Two parallel plates, 41 mm apart, form the middle of a standing wheelchair's thigh frame and tie its cross tubes to the hip. With positions given as distance up the thigh from the knee axis, then forward of it, box tubes 30 mm along the thigh and 20 mm deep cross at (200, 1) and (416, −22), the 12 mm hip pin at (508, 35) and the 12 mm foot pin of the hip actuator at (234, 10). Eight bars, 30 × 6 mm, line the rear at 49 mm pitch from 126 to 518 mm, on a bow that is deepest 54 mm behind the axis; three blocks sit in front at 147, 410 and 448 mm. The pair must hold 15 kN from the actuator, and 100 plates are needed a year.

The actuator's 15 kN is the load that matters. In 5 mm S355 each plate sees 7,500 / (12 × 5) = 125 MPa in the pin bore, so no bosses are needed. The outline is laser cut.

The lower tube lies in a notch that opens forward, so the plate can be set on it from behind. The upper one passes through a closed window. Both leave 0.2 mm between plate and tube for fitting before welding. The two pin bores are reamed in line once the frame is welded, because heat would pull finished bores out of line.

The rear edge is a chain of eight straight facets, one flat seat for each bar. The front edge swells round the pins to leave 7 to 8 mm of metal. Three M3 threads, 6 mm deep, are tapped into this edge for the blocks.

The model, in CadQuery:

```python
"""Tail cheek. From the knee axis, x runs forward and y up the thigh, so pairs are (forward, up), the reverse of the brief's order; z runs through the plate."""

import math
import cadquery as cq

HIP_ON_THIGH = (35, 508)  # the hip pin
STRUT_ON_THIGH = (-44, 416)
PIN_D = 12
PITCH = {3: 0.5, 4: 0.7, 5: 0.8, 6: 1, 8: 1.25}


def sin(a):
    return math.sin(math.radians(a))


def cos(a):
    return math.cos(math.radians(a))


def tan(a):
    return math.tan(math.radians(a))


def polar(r, a):
    return r * cos(a), r * sin(a)


def plus(p, q):
    return p[0] + q[0], p[1] + q[1]


def core_depth(d, depth):
    """How deep the tap drill of a blind thread goes, without its point."""
    return depth + 2.5 * PITCH[d]


def edge_tap(spot, way, d, depth, t):
    """The cutter for a blind tapped hole into the plate's edge."""
    r = d / 2
    core = r - PITCH[d] / 2
    bottom = core_depth(d, depth)
    profile = [(-0.5, 0), (-0.5, r), (depth, r), (depth, core), (bottom, core), (bottom + core / tan(59), 0)]
    plane = cq.Plane(origin=(*spot, t / 2), xDir=(*way, 0), normal=(0, 0, 1))
    return cq.Workplane(plane).polyline(profile).close().revolve(360, (0, 0, 0), (1, 0, 0))


CROSS_TUBE = (30, 20, 3)  # along the thigh, deep, wall
KNEE_TUBE, STRUT_TUBE = (1, 200), (-22, STRUT_ON_THIGH[1])


def facet(a, b, share=0.5):
    """The middle of a block on the side a to b of an anticlockwise outline, and the angle of its outward normal."""
    return (a[0] + (b[0] - a[0]) * share, a[1] + (b[1] - a[1]) * share), math.degrees(math.atan2(a[0] - b[0], b[1] - a[1]))


SPINE_PITCH = 49
TAIL_T = 5
TAIL_BLOCKS = 8
TAIL_FROM = 126
TAIL_EDGE = [(-54 + (v - 345) ** 2 / 1250, v) for v in range(TAIL_FROM + SPINE_PITCH * TAIL_BLOCKS, TAIL_FROM - 1, -SPINE_PITCH)]
HIP_BASE = (10, 234)


def tube_gap(centre):
    w, v, half_w, half_v = *centre, CROSS_TUBE[1] / 2 + 0.2, CROSS_TUBE[0] / 2 + 0.2
    return [(w + half_w, v - half_v), (w - half_w, v - half_v), (w - half_w, v + half_v), (w + half_w, v + half_v)]


# corners are (x, y) or, where rounded, (x, y, radius)
TAIL_TOE, TAIL_BACK, TAIL_NECK = [(2, TAIL_FROM, 4), (11.2, 170, 20)], [(13, 266, 20), (13, 480, 3)], [plus(HIP_ON_THIGH, (14, v)) + (13,) for v in (-8, 14)]
TAIL_OUTLINE = [*TAIL_EDGE, *TAIL_TOE, *tube_gap(KNEE_TUBE), *[plus(HIP_BASE, (13, v)) + (10,) for v in (-10, 10)], *TAIL_BACK, *TAIL_NECK]
SEAT_BLOCKS = [facet(*TAIL_TOE, 0.48), *[((TAIL_BACK[0][0], v), 0) for v in (410, 448)]]

piece = cq.Workplane("XY").polyline([c[:2] for c in TAIL_OUTLINE]).close().extrude(TAIL_T)
for x, y, radius in [c for c in TAIL_OUTLINE if len(c) > 2]:
    piece = piece.edges("|Z").edges(cq.selectors.NearestToPointSelector((x, y, TAIL_T / 2))).fillet(radius)

# the strut tube's window
piece = piece.cut(cq.Workplane("XY").polyline(tube_gap(STRUT_TUBE)).close().extrude(TAIL_T))

# reamed pin holes
piece = piece.cut(cq.Workplane("XY").pushPoints([HIP_ON_THIGH, HIP_BASE]).circle(PIN_D / 2).extrude(TAIL_T))

# tapped holes for the seat blocks
for spot, angle in SEAT_BLOCKS:
    piece = piece.cut(edge_tap(spot, polar(-1, angle), 3, 6, TAIL_T))

result = piece
```
